- Carries one breaker pole's current and warms the overload bimetal: about 5 W at 80 A, inside a closed case.
- Datum: axis of an M3 screw that comes up through the flat base floor. Distances run toward the load end, heights from the floor.
- Load terminal: upright copper bar, 15 mm wide, faces at 10.1 and 12.6 mm, top at 27.5 mm. The joint is on its far face; a case wall stands at 14.5 mm.
- Bimetal: 7 mm wide, its back at 5.5 mm, starting 3.3 mm up. Two 2 mm rivets at heights 6.3 and 11.5 mm.
- A 2 mm steel yoke web on 0.3 mm washers passes between this part and the terminal. The yoke's legs are 12 mm apart inside.
- A spring leg presses on this part's bimetal face, 4 mm off the middle, about 15.5 mm up.
- Two 10 mm² braids are welded at -4.7 mm, 3 mm either side of the middle.
- 300,000 a year.

The strap has to be a resistor of known size as well as a conductor. Nickel silver, 10 x 1.5 mm and about 50 mm long, gives 0.23 µΩm x 50/15 = 0.77 mΩ, or 4.9 W at 80 A. Copper of the same size would give about 0.4 W and leave the bimetal cold.

One strip, stamped in a progressive die with three parallel bends, makes foot, upright and hook. The hook goes over the terminal and laps its far face by 6 mm, a brazing area of 6 x 10 mm. That leaves 3.1 mm on the near side for the yoke web and its washers.

The 10 mm width clears each yoke leg by 1 mm, yet leaves 1.5 mm beside the bimetal where the spring leg can rest.

The foot is only 1.5 mm thick, three turns of M3. An extruded collar adds 1.3 mm, so the screw gets 2.8 mm of thread. The foot runs 5 mm past the collar to give the braids a flat to weld to.

The part in CadQuery (millimetres):

```python
"""Heater strap.

x = 0 is the upright's face toward the load terminal, and x runs away from the load end; the screw axis, the brief's datum, is at x = 7.
A distance in the brief is therefore 7 - x. z = 0 is the floor.
"""

import cadquery as cq

TERMINAL_X = 66
LOAD_RUN = 13.7
HEATER_X, HEATER_T, HEATER_R, HEATER_W, HEATER_H = -46.7, 1.5, 1.2, 10, 31.5
HEATER_FOOT, HEATER_LAP, HEATER_SCREW = 14.3, 10, 7
HEATER_GAP = TERMINAL_X - LOAD_RUN + HEATER_X
RIVETS = (6.3, 11.5)  # above the floor
COLLAR = 1.3


def across(corners, width):
    """A side view (x, z), extruded both ways from y = 0."""
    body = cq.Workplane("XZ").polyline([c[:2] for c in corners]).close().extrude(width / 2, both=True)
    for x, z, *r in corners:
        if r:
            body = body.edges(cq.selectors.NearestToPointSelector((x, 0, z))).fillet(r[0])
    return body


t, r, h, gap = HEATER_T, HEATER_R, HEATER_H, HEATER_GAP
strap = across([(HEATER_FOOT, 0), (HEATER_FOOT, t), (t, t, r), (t, h, r + t), (-gap - t, h, r + t), (-gap - t, h - HEATER_LAP), (-gap, h - HEATER_LAP), (-gap, h - t, r),
                (0, h - t, r), (0, 0, r + t)], HEATER_W)

screw = cq.Workplane("XY", origin=(HEATER_SCREW, 0, 0))
strap = strap.union(screw.circle((3 + t) / 2).extrude(t + COLLAR))
strap = strap.cut(screw.circle(1.5).extrude(t + COLLAR))

rivets = cq.Workplane("YZ").pushPoints([(0, z) for z in RIVETS]).circle(1.05).extrude(t)
result = strap.cut(rivets)
```
